In a circuit breaker's drive, a cam turns the main shaft to close the contacts, and a latch then props the shaft. One lever takes both forces. Datum: the shaft's axis and the lever's middle plane; angles rise from the rear toward the top, with the breaker open.

- The shaft is a 22 mm hexagon with a flat on top. A 4 mm cross pin, upright through the shaft, keeps the lever in place.
- The cam works on a 26 mm stud roller, 55 mm from the axis at 140°, on the right.
- The latch works on the same kind of roller, 72 mm from the axis at 140°, on the left.
- Both studs are M10 and 8 mm long.
- The cam's near face is 5 mm to the right of the middle plane.
- Peak torque is 150 N m, in about 40 ms.
- Needed: 1,500 a year.

Both rollers lie on one line from the shaft, so a single straight arm serves them, with one roller on each face. The studs are 17 mm apart, which leaves 7 mm of steel between their M10 threads.

The lever is 8 mm thick: as much as the studs can fill, and 1 mm clear of the cam. It is cut by laser from C45, then broached, drilled, tapped and zinc plated.

The hexagon, 22.1 mm across its flats, carries the torque, and the cross pin only keeps the lever from sliding. The hexagon turns 0.45° on the shaft before it bears, which is 0.16 mm at the pin's ends, 20 mm from the axis. A 4.1 mm hole would leave the pin only 0.05 mm a side, and so load it first; the hole is therefore 4.5 mm, which leaves 0.25 mm a side. The lever can slide 0.25 mm either way, and still clears the cam by 0.75 mm.

At the latch roller 150 N m make 2.1 kN. Where the arm leaves the 40 mm hub it is 35 mm wide, and 2,080 × 52 / 1,630 gives about 66 MPa, modest for C45; the hub, thinned by the pin hole, is to be tested. From there the arm tapers to 26 mm round the first stud and 22 mm round the second, which keeps the moving mass down.

CAD program (OpenSCAD, mm):

```openscad
// Roller lever.

$fn = 96;

CRANK_T = 8;
HUB_FLATS = 22.1;
HUB_PIN_HOLE = 4.5;  // wide enough for the hexagon to bear before the 4 mm pin does
MAIN_LEVER = 55;
MAIN_LEVER_OPEN = 140;
LATCH_LEVER = 72;
eps = 0.01;

function polar(radius, angle) = [radius * cos(angle), radius * sin(angle)];

module hexagon(flats) {
    circle(r = flats / 2 / cos(30), $fn = 6);
}

// A plate that runs on tangents from each round end [centre, diameter] to the next.
module lever(eyes) {
    for (i = [0 : len(eyes) - 2])
        hull()
            for (eye = [eyes[i], eyes[i + 1]])
                translate(eye[0]) circle(d = eye[1]);
}

// A plate on the hexagon shaft; eyes: [centre, outside diameter, hole].
module shaft_lever(eyes) {
    difference() {
        linear_extrude(CRANK_T, center = true)
            difference() {
                lever(concat([[[0, 0], 40]], eyes));
                hexagon(HUB_FLATS);
                for (eye = eyes)
                    translate(eye[0]) circle(d = eye[2]);
            }
        translate([0, -20 - eps, 0])
            rotate([-90, 0, 0])
                cylinder(d = HUB_PIN_HOLE, h = 65 + eps);
    }
}

shaft_lever([
    [polar(MAIN_LEVER, MAIN_LEVER_OPEN), 26, 10],
    [polar(LATCH_LEVER, MAIN_LEVER_OPEN), 22, 10]
]);
```
